Something has to keep a strapped battery from sliding on a drone's smooth carbon deck. Datum: frame centre, x to starboard, y forward.

- Deck: 37 mm wide at y 2, 44 mm at y -16 and 31 mm from y -40 to -63.
- Screw heads on the deck, 5.7 mm across and 1.65 mm high: (±12.25, 29.5), (±15.25, -29.5) and (±16.25, -76.5). The battery must not rest on them.
- Deck openings to be left free for the battery lead: x ±4 to ±12, y 11 to 25; x ±4 to ±15, y -21 to 7; x -6 to 6, y -39 to -18; x ±4 to ±10, y -63 to -38.
- Load: 33 N downward, plus the strap.
- It is fitted by hand and used outdoors; 1,500 a year.

Grip and height are the two demands. EPDM rubber grips the battery and stands the weather. At 2 mm it is thicker than the 1.65 mm screw heads, so the battery rests on rubber; a 1.5 mm sheet would let it touch them.

The pad is flat with many openings, so it is die-cut in one stroke from sheet with an adhesive back. That back also fixes it to the deck without screws.

It runs about 99 mm along the deck, from a point between the front pair of screws to just ahead of the last pair. Its edge steps in round the heads and clears them by at least 0.7 mm. Seven windows follow the deck's openings but are 0.3 mm larger all round, and the outline stays about as far inside the deck's sides. A pad stuck on by hand, slightly off its place, then neither hangs over an edge nor narrows the way for the lead.

The model, in build123d:

```python
"""Battery pad."""

from build123d import *

PAD_T = 2
PAD_LEDGE = 0.3  # of top plate, round the pad and inside its windows
DECK_WAIST = [(19.9, 15.5, 10), (17, 2, 41), (22.4, -15.8, 9)]
PAD_OUTLINE = [(0, 33, 3), (10.8, 26.2, 4), (16.6, 26.2, 3.5), *DECK_WAIST, (19, -26, 2.5), (11.5, -26, 3.2), (11.5, -31, 2.5), (15.2, -35, 4),
               (15.2, -67.2, 5), (4.3, -67.2, 5), (0, -62.8, 1)]
DECK_WINDOWS = [
    [(3.5, 6, 1.5), (13.1, 20.9, 2.3), (3.5, 26.2, 1.3)],
    [(3.5, -11.7, 6), (11.1, -23.8, 2.3), (15.9, -15.8, 1.5), (12, -4, 30), (12, 10.6, 1.4), (3.5, 0.6, 5)],
    [(0, -16.2, 1.7), (6.2, -25.2, 1.5), (0, -46.4, 2.3)],
    [(9.9, -67.2, 2), (9.9, -30, 1.4), (3.5, -46.8, 10), (3.5, -59.2, 2.5)],
]


def anticlockwise(corners):
    area = sum(a[0] * b[1] - a[1] * b[0] for a, b in zip(corners, corners[1:] + corners[:1]))
    return corners if area > 0 else corners[::-1]


def rounded(corners):
    """A face through corners (x, y, radius)."""
    corners = anticlockwise(corners)
    with BuildSketch(mode=Mode.PRIVATE) as sketch:
        with BuildLine():
            FilletPolyline([c[:2] for c in corners], radius=[c[2] for c in corners], close=True)
        make_face()
    return sketch.face()


def whole(half):
    """The corners of a symmetric outline from its starboard half."""
    return half + [(-x, y, r) for x, y, r in reversed(half) if x]


def inset(corners, distance):
    """The corners of an outline whose sides have all moved inward."""
    corners, moved = anticlockwise(corners), []
    for a, b, c in zip(corners[-1:] + corners[:-1], corners, corners[1:] + corners[:1]):
        m, n = (Vector(p[1] - q[1], q[0] - p[0]).normalized() for p, q in ((a, b), (b, c)))
        shift = (m + n) * distance / (1 + m.dot(n))
        moved.append((b[0] + shift.X, b[1] + shift.Y, b[2]))
    return moved


def window_corners(halves):
    """One window where the half starts on the centre line, else one on each side."""
    outlines = []
    for half in halves:
        outlines += [whole(half)] if half[0][0] == 0 else [half, [(-x, y, r) for x, y, r in half]]
    return outlines


def windows(halves):
    return [rounded(corners) for corners in window_corners(halves)]


def pad_corners():
    return inset(whole(PAD_OUTLINE), PAD_LEDGE)


with BuildPart() as pad:
    extrude(rounded(pad_corners()), PAD_T)
    extrude(windows(DECK_WINDOWS), PAD_T, dir=(0, 0, 1), mode=Mode.SUBTRACT)

result = pad.part
```
